This is the backbone of a carrier that holds one motorcycle crosswise behind a car. Its front end goes into a 2 inch SAE J684 receiver, which needs 50 to 50.8 mm square over the finish and takes a 5/8 inch pin 65 mm inside the mouth; the receiver has room for 130 mm of shank. Measured rearward from the mouth, the bike's track sits on top at 435 mm, and a stored ramp lies across from 555 to 738 mm, with a plate welded on behind it. The track carries 2,225 N and the carrier itself weighs 283 N, also centred near 435 mm. It must not yield in a 3 g pothole with 0.3 g of forward acceleration, the bike's mass being 0.6 m up. Salt and rain are normal, and 4,000 are needed a year.

The receiver fixes the outside, so only wall and steel are free. The worst place is the mouth: 3 x 2,508 N x 0.435 m, plus 400 N m from acceleration, makes about 3,670 N m. A 50 mm square tube with a 5 mm wall has a section modulus of about 11,600 mm³, so it sees 316 MPa. That calls for S355; a 4 mm wall would reach about 374 MPa and yield.

The length is 856 mm: 115 in the receiver and 741 behind the mouth, which ends 3 mm past the ramp. The pin hole is 17 mm, 50 mm from the tip, and leaves room for a 15.9 mm pin after powder coating. It crosses the side walls at mid-height, where bending stress is lowest. The tube is sawn from stock and drilled through both walls in one pass.

The part in CadQuery (millimetres):

```python
"""Hitch tube. X runs forward from its rear end; the receiver's mouth is at x = 741."""

import cadquery as cq

TUBE, TUBE_R, TUBE_LENGTH = 50, 6, 856
TUBE_WALL = 5
HITCH_HOLE, HITCH_HOLE_END = 17, 50


def box_tube(w, h, wall, r, length):
    outer = (
        cq.Workplane("XY")
        .box(length, w, h, centered=(False, True, True))
        .edges("|X")
        .fillet(r)
    )
    inner = (
        cq.Workplane("XY")
        .box(length, w - 2 * wall, h - 2 * wall, centered=(False, True, True))
        .edges("|X")
        .fillet(r - wall)
    )
    return outer.cut(inner)


hitch_hole = (
    cq.Workplane("XZ")
    .center(TUBE_LENGTH - HITCH_HOLE_END, 0)
    .circle(HITCH_HOLE / 2)
    .extrude(TUBE, both=True)
)

result = box_tube(TUBE, TUBE, TUBE_WALL, TUBE_R, TUBE_LENGTH).cut(hitch_hole)
```
